A copper pitcher needs a spout on the outside of its wall, to pour 40 ml/s of hot drink in a clean stream. Heights are from the pitcher's underside. The wall is a cone of 57.5 mm radius at the datum, leaning in 5.5 degrees. Three 12 mm holes on the spout's centreline, at 96, 113 and 130 mm, feed it, and it must drain back through the lowest. The wall is smooth for 22 degrees either side above 91 mm, and for 7 degrees from there down to 80 mm. The rolled rim overhangs the wall from 140.8 mm up. A litre fills the pitcher to 125 mm, so the lip must be higher than that. Nothing may reach further than 95 mm from the pitcher's axis. The lip should survive a 50 N downward knock. Drink touches the inside, and 3,000 are needed a year.

An open trough can be brushed out, and it unrolls flat. I cut it by laser from 0.8 mm copper, fold it, roll it round its nose and tin the inside. The top is at 140 mm, just under the rolled rim and well above the litre mark. The nose has a 12 mm inside radius to gather the stream, and the cheeks flare 15 degrees a side.

The nose leans out 22 degrees and puts the lip 71 mm from the axis. It meets the wall at about 86 mm, 4 mm below the edge of the lowest hole, so little drink stays behind. At 30 degrees it would meet the wall at 100 mm and cut across that hole.

A bare sheet edge is a poor base for solder. Each cheek therefore has a lap, 3 × 30 mm, turned in to lie on the wall. A 50 N knock puts about 0.3 MPa of direct shear on the two laps; the prying at the lip is to be tested.

CAD program (CadQuery, mm):

```python
"""Spout."""

from math import cos, degrees, radians, sin, tan
import cadquery as cq

HEIGHT = 178
SHEET = 0.8  # thickness of the copper
WALL_R = 57.5
TAPER = 5.5
FOOT_D = 127
LIP_Y, LIP_Z = -71, 140
NOSE_R, FLARE = 12, 15
RAKE = 22  # sets where the trough runs out on the wall
LAP_W, LAP_L, LAP_RELIEF = 3, 30, 0.5  # the edge of each cheek is turned in and sweated to the wall
LAP_AT = 125, 15  # height and degrees from the middle at which it touches
TROUGH = cq.Plane((0, LIP_Y, LIP_Z), (1, 0, 0), (0, -sin(radians(RAKE)), cos(radians(RAKE))))


def wall(z):
    """Radius and height of a point of the cone."""
    return WALL_R - z * tan(radians(TAPER)), z


def on_wall(z, turn=0):
    """A plane on the cone, turned from the spout's side: its normal points out of the wall."""
    r, a, t = wall(z)[0], radians(turn), radians(TAPER)
    return cq.Plane((r * sin(a), -r * cos(a), z), normal=(cos(t) * sin(a), -cos(t) * cos(a), sin(t)))


def polar(r, angle):
    return r * cos(radians(angle)), r * sin(radians(angle))


def meet(n1, d1, n2, d2, n3, d3):
    """The point common to three planes, each given by its normal and its distance from the origin."""
    return (n2.cross(n3) * d1 + n3.cross(n1) * d2 + n1.cross(n2) * d3) * (1 / n1.dot(n2.cross(n3)))


NOSE_X, NOSE_Y = NOSE_R * cos(radians(FLARE)), NOSE_R * (1 - sin(radians(FLARE)))  # where the nose runs into the cheek
CHEEK = cq.Plane(
    TROUGH.toWorldCoords((NOSE_X, NOSE_Y)),
    normal=TROUGH.xDir * cos(radians(FLARE)) - TROUGH.yDir * sin(radians(FLARE)),
)
LAND = on_wall(*LAP_AT)
LAP = cq.Plane(
    meet(
        CHEEK.zDir, CHEEK.zDir.dot(CHEEK.origin) - SHEET,
        LAND.zDir, LAND.zDir.dot(LAND.origin) + 2 * SHEET,
        cq.Vector(0, 0, 1), LIP_Z - SHEET * CHEEK.zDir.z,
    ),
    CHEEK.zDir,
    LAND.zDir.cross(CHEEK.zDir),
)
LAP_BEND = degrees(CHEEK.zDir.getAngle(-LAND.zDir))


def spout_inside():
    """The space in the trough, from the lip to the wall and to the bend of one lap."""
    trim = (
        cq.Workplane("XZ")
        .polyline([(0, 0), wall(0), wall(LIP_Z), (FOOT_D, LIP_Z), (FOOT_D, LIP_Z + HEIGHT), (0, LIP_Z + HEIGHT)])
        .close()
        .revolve(360, (0, 0), (0, 1))
    )
    lap_room = (
        cq.Workplane(LAP)
        .workplane(offset=-LAP_L - LAP_RELIEF)
        .rect(LAP_W, 2 * LAP_W, centered=False)
        .extrude(2 * LAP_L)
    )
    return (
        cq.Workplane(TROUGH)
        .workplane(offset=1)
        .moveTo(-NOSE_X, NOSE_Y)
        .threePointArc((0, 0), (NOSE_X, NOSE_Y))
        .polarLine(2 * NOSE_R, 90 - FLARE)
        .hLineTo(-NOSE_X - 2 * NOSE_R * sin(radians(FLARE)))
        .close()
        .extrude(-LIP_Z / 2)
        .cut(trim)
        .cut(lap_room)
    )


def sheet(face):
    """Copper laid on the outside of a face."""
    return cq.Workplane(obj=cq.Solid.makeSolid(face.thicken(SHEET).Shells()[0]))


inside = spout_inside()
nose = sheet(inside.faces("%CYLINDER").val())
cheek = sheet(inside.faces(cq.selectors.DirectionMinMaxSelector(CHEEK.zDir)).val())

lap = (
    cq.Workplane(LAP)
    .moveTo(SHEET, 0)
    .threePointArc(polar(SHEET, LAP_BEND / 2), polar(SHEET, LAP_BEND))
    .polarLine(LAP_W, LAP_BEND + 90)
    .polarLine(SHEET, LAP_BEND)
    .polarLine(LAP_W, LAP_BEND - 90)
    .threePointArc(polar(2 * SHEET, LAP_BEND / 2), (2 * SHEET, 0))
    .close()
    .extrude(-LAP_L)
)

result = lap.union(cheek).mirror("YZ", union=True).union(nose)
```
